- Purpose: a cover on top of a floor robot that lets near-infrared light in from all sides and hides what is inside.
- Datum: the top face of the surrounding panel.
- Panel: 2 mm thick, with a 26.3 mm hole. It is fitted after the dome.
- Shell under the panel: a round seat of 29.4 mm, its floor 3.2 mm below the datum, with a 22 mm hole through it to the receiver.
- Inside hangs a plated cone, 10.4 mm across, glued under the crown. Its tip is 0.4 mm above the datum and the top of its rim 6.7 mm above. From there a bevel narrows it to 6.8 mm across at its back, 7.4 mm above the datum.
- Height: at most 12 mm above the datum.
- A hand leaning on the robot may put 100 N on it.
- 60,000 a year.

Tinted polycarbonate passes near infrared, looks almost black and is tough enough for a careless hand. It is moulded between polished halves, so that the light isn't scattered.

The dome is 26 mm across and rises 9.5 mm. Its wall is 1.7 mm at the side and 1.6 mm at the crown. The inside then just clears the cone's back and leaves a thin gap for glue.

A 29 mm flange, 1.2 mm thick, fills the depth of the shell's seat. The panel comes down over it and traps it, so the dome needs no screws or visible glue. The gate's mark is also on this flange, out of sight.

A push of 100 N spreads over 130 mm² of side wall, or 0.8 MPa. Bending at the crown is higher and is to be tested.

The model, in FreeCAD:

```python
"""Dome. z = 0 is the floor that the robot stands on; the brief's datum is z = TOP."""

import math
import FreeCAD as App
import Part
from FreeCAD import Vector

TOP = 88
PANEL_Z = 86
DOME_D = 26
DOME_H = 9.5


def cap(r, z, rise):
    """The arc of a spherical cap, from its rim (r, z) up to the axis."""
    ball = (r * r + rise * rise) / (2 * rise)
    middle = Vector(r / 2, 0, z + rise - ball + math.sqrt(ball * ball - r * r / 4))
    return Part.Arc(Vector(r, 0, z), middle, Vector(0, 0, z + rise)).toShape()


def make_dome():
    r = DOME_D / 2
    rim = Part.makePolygon([
        Vector(r - 1.7, 0, TOP),
        Vector(r - 1.6, 0, PANEL_Z - 1.2),
        Vector(r + 1.5, 0, PANEL_Z - 1.2),
        Vector(r + 1.5, 0, PANEL_Z),
        Vector(r + 0.03, 0, PANEL_Z),
        Vector(r, 0, TOP),
    ])
    outer = cap(r, TOP, DOME_H)
    crown = Part.makeLine(Vector(0, 0, TOP + DOME_H), Vector(0, 0, TOP + DOME_H - 1.6))
    inner = cap(r - 1.7, TOP, DOME_H - 1.6)
    profile = Part.Face(Part.Wire(rim.Edges + [outer, crown, inner]))
    return profile.revolve(Vector(0, 0, 0), Vector(0, 0, 1), 360)


result = make_dome()
Part.show(result)
```
